- Closes the rear end of an aircraft's tail and carries its tail lamp.
- Datum: the joint face, on the tail tube's axis; distances run aft.
- Tail fitting ahead of the joint: 32 mm outside, 27.2 mm bore, cut flat on top 10 mm above the axis, with a 2.4 mm roof.
- The fin, 16 mm thick, continues on that flat to 56 mm.
- The rudder follows, out to 134 mm. Its lower edge is 12 mm above the axis, and it swings 25° each way.
- Lamp: a 5 mm body, 10 mm long, under an 8.8 mm head. It must shine aft, clear of the rudder. Two 1 mm leads come from the fitting.
- Knocks from grass and handling; rain and sun.
- 30 needed each year.

The cone must continue the fitting's outline, stay under a swinging rudder and end in a lamp. Sintered nylon makes that hollow shape without a mould; it is then painted.

It tapers over 135 mm from 32 to 9 mm in diameter. The flat top carries on at 10 mm above the axis, so the fin has its seat and the rudder clears by 2 mm. The tip reaches past the rudder, which leaves the lamp's view free.

A spigot 27.1 mm across and 8 mm long, flattened to fit under the roof, centres the cone in the fitting and gives the glue its area. The tapered wall is 2.5 mm thick, enough for knocks. At the tip a 5.1 mm hole, 20 mm deep, holds the lamp and opens into the hollow for its leads.

CAD program (CadQuery, mm):

```python
"""Tail cone. y runs forward and z up from the tail tube's axis; the joint face lies at y = -975."""

import cadquery as cq

GLUE = 0.1  # bond line, and the play of a bonded seat
BOOM_D = 32
DECK_Z = 10
CONE_Y = -975
FITTING_WALL = 2.4
CONE = [(CONE_Y, 16, 0), (-1020, 14.5, 0), (-1065, 11, 1), (-1095, 7, 4), (-1110, 4.5, 5)]  # y, radius, z


def station(y):
    """Across the aeroplane; it faces aft."""
    return cq.Workplane("XZ", origin=(0, y, 0))


def below(z):
    """The space under a level, around the whole cone."""
    return cq.Workplane("XY", origin=(0, -1040, z)).rect(60, 200).extrude(-60)


def loft(sections):
    """Through discs given as y, radius, z."""
    wires = [station(y).center(0, z).circle(r).val() for y, r, z in sections]
    return cq.Workplane(obj=cq.Solid.makeLoft(wires))


tip_y, _, tip_z = CONE[-1]
room = (
    loft([(y, r - 2.5, z) for y, r, z in CONE[:-1]])
    .intersect(station(CONE_Y - 2).rect(60, 60).extrude(150))
    .union(station(CONE_Y - 4).circle((BOOM_D - 2 * FITTING_WALL - 2.6) / 2).extrude(-14))
    .intersect(below(DECK_Z - FITTING_WALL - 1.4))
)
cone = (
    station(CONE_Y)
    .circle((BOOM_D - 2 * FITTING_WALL - GLUE) / 2)
    .extrude(-8)
    .intersect(below(DECK_Z - FITTING_WALL - GLUE))
    .union(loft(CONE))
    .intersect(below(DECK_Z))
    .cut(room)
    .cut(station(tip_y).center(0, tip_z).circle((5 + GLUE) / 2).extrude(-20))
)

result = cone
```
